- Back fin of an 800 mm swimming robot carp. It must look like a ribbed carp fin and stand upright, also out of the water.
- Seat: a land on the back of a soft silicone skin (10 Shore A, 2.8 mm thick). Measured from its front end, the land is 204 mm long; it drops 1.5 mm at 68 mm, 8.7 mm at 136 mm and 22 mm at the rear end.
- The land is 8 mm wide in front, 14 mm along the middle and 10 mm at the rear.
- Behind the land the skin must stay free to fold back for service.
- The body bends ±25° sideways about an upright axis 161 mm behind the front end, about once a second, and the fin must follow.
- Fresh water, handling by staff. Five a year.

The fin has to stand by itself, yet bend with the back. Silicone does both if it is firmer than the skin, so I take 50 Shore A, pigmented gold, pressed between two mould halves that part on the fin's middle plane.

The web is 4 mm thick. Flutes 0.6 mm deep on both faces, 10.5 mm apart along the back and raked at 56°, leave the rays standing between them. The first ray is thicker, almost 9 mm across at its root and 4.6 mm at its tip, and stiffens the front edge. The fin rises up to about 70 mm over the back.

A thin web would peel off a soft skin, so the root flares to the land's full width, up to 14 mm, and tapers into the web over some 12 mm of height. Its underside follows the land with 0.1 mm for glue. The rear corner reaches past the land but hangs free over the back, so the skin can still fold there.

The part in build123d (millimetres):

```python
"""Dorsal fin. Firm silicone on a wide foot, so that it stands out of the water.

Drawn in the fish's own frame: x runs aft, y to the right and z up. The front end of the skin's land lies at x = 279, z = 110.5."""

from bisect import bisect
from build123d import *

BODY = [
    (7, 25, -60, -10, -35, 2.3, 2.3),
    (12, 32, -65, -1, -32, 2.4, 2.4),
    (20, 39, -68, 9, -29, 2.5, 2.4),
    (34, 48, -70, 25, -24, 2.6, 2.4),
    (60, 59, -75, 46, -18, 2.6, 2.4),
    (100, 70, -83, 68, -15, 2.4, 2.4),
    (160, 79, -92, 89, -14, 2.1, 2.4),
    (220, 82, -98, 103, -12, 2.0, 2.4),
    (278, 83, -100, 110, -7, 2.0, 2.4),
    (360, 77, -94, 108, 0, 2.1, 2.3),
    (440, 64, -78, 97, 6, 2.1, 2.3),
    (510, 49, -60, 82, 10, 2.2, 2.3),
    (570, 36, -48, 68, 10, 2.3, 2.3),
    (630, 21, -38, 58, 10, 2.3, 2.3),
    (660, 10, -37, 57, 10, 2.3, 2.3),
    (686, 3, -39, 59, 10, 2.3, 2.3),
]
BOND = 0.1
FIN_WEB, FLUTE_R, FLUTE_DEEP = 4, 7, 0.6  # flutes leave the fins' rays standing between them
DORSAL = [(283, 107), (306, 141), (330, 166), (346, 171), (388, 161), (435, 162), (480, 159), (511, 143), (528, 113), (528, 90), (518, 84), (500, 87), (484, 90)]
DORSAL_RAYS, DORSAL_PITCH, DORSAL_RAKE = 22, 10.5, 56
DORSAL_SPINE = [(286, 107, 4.5), (296, 124, 4), (308, 141, 3.5), (319, 154, 3), (331, 164, 2.3)]  # x, z and half thickness of its first ray
DORSAL_FOOT = [(279, 4, 4), (313, 7, 12), (347, 7, 13), (381, 7, 13), (415, 7, 13), (449, 7, 12), (483, 5, 9)]  # x, half width, height over the back
DORSAL_SEAT = 0.5  # the skin's flat land under the fin stands so far over the back
AFT = (1, 0, 0)
RIGHT = (0, 1, 0)
ABOVE = (0, 0, 1)
STATIONS = [r[0] for r in BODY]
RATES = [[(v - u) / (b[0] - a[0]) for u, v in zip(a, b)] for a, b in zip(BODY, BODY[1:])]
SLOPES = [RATES[0], *([2 * p * q / (p + q) if p * q > 0 else 0 for p, q in zip(a, b)] for a, b in zip(RATES, RATES[1:])), RATES[-1]]


def row(x):
    """The body's sizes at x, on smooth curves through its rows."""
    k = min(max(bisect(STATIONS, x) - 1, 0), len(BODY) - 2)
    step = STATIONS[k + 1] - STATIONS[k]
    t = (x - STATIONS[k]) / step
    return [(1 + 2 * t) * (1 - t) ** 2 * a + t * (1 - t) ** 2 * step * p + t * t * (3 - 2 * t) * b + t * t * (t - 1) * step * q
            for a, b, p, q in zip(BODY[k], BODY[k + 1], SLOPES[k], SLOPES[k + 1])][1:]


def flutes(start, angle, long, spread=1):
    """The two cutters for one flute in a fin that lies about the XY plane; spread widens it toward the edge."""
    way = Vector(1, 0).rotate(Axis.Z, angle)
    ends = [Vector(start) + way * run + Vector(0, 0, FIN_WEB / 2 + k * (FLUTE_R - FLUTE_DEEP)) for run, k in ((0, 1), (long, spread))]
    plane = Plane(ends[0], x_dir=(ends[1] - ends[0]).cross(Vector(ABOVE)), z_dir=ends[1] - ends[0])
    one = Solid.make_cylinder(FLUTE_R, long, plane) if spread == 1 else Solid.make_cone(FLUTE_R, FLUTE_R * spread, (ends[1] - ends[0]).length, plane)
    return [one, one.mirror(Plane.XY)]


def fin_web(edge, inner, cutters):
    """A fluted plate: a smooth free edge, closed through the inner corners."""
    with BuildPart() as web:
        with BuildSketch():
            with BuildLine():
                Spline(*edge)
                Polyline(edge[-1], *inner, edge[0])
            make_face()
        extrude(amount=FIN_WEB / 2, both=True)
        for pair in cutters:
            add(pair, mode=Mode.SUBTRACT)
    return web.part


ACROSS = lambda x: Plane((x, 0, 0), x_dir=RIGHT, z_dir=AFT)


def dorsal_foot():
    """The dorsal fin's flared root; the skin has its lowest part, and the fin the rest."""
    with BuildPart() as foot:
        for x, half, high in DORSAL_FOOT:
            with BuildSketch(ACROSS(x)):
                with Locations((0, row(x)[2])):
                    Polygon((half, -2), (half, 1.5), (1, high), (-1, high), (-half, 1.5), (-half, -2), align=None)
        loft()
    return foot.part


def under_dorsal(play=0):
    """All that lies under the seat of the dorsal fin."""
    seat = [(x, row(x)[2] + DORSAL_SEAT + play) for x in range(DORSAL_FOOT[0][0] - 10, DORSAL_FOOT[-1][0] + 10, 20)]
    with BuildPart() as region:
        with BuildSketch(Plane.XZ):
            with BuildLine():
                Spline(*seat)
                Polyline(seat[-1], (seat[-1][0], 0), (seat[0][0], 0), seat[0])
            make_face()
        extrude(amount=20, both=True)
    return region.part


web = fin_web(DORSAL, [(DORSAL[-1][0], 60), (DORSAL[0][0], 60)],
              [flutes((DORSAL[0][0] - 13 + k * DORSAL_PITCH, 75), DORSAL_RAKE, 130) for k in range(DORSAL_RAYS + 2)])
with BuildPart() as fin:
    add(Plane.XZ * web)
    for x, z, half in DORSAL_SPINE:
        with BuildSketch(Plane.XY.offset(z)):
            with Locations((x, 0)):
                Ellipse(1.25 * half, half)
    loft()
    add(dorsal_foot())
    add(under_dorsal(BOND), mode=Mode.SUBTRACT)

result = fin.part
```
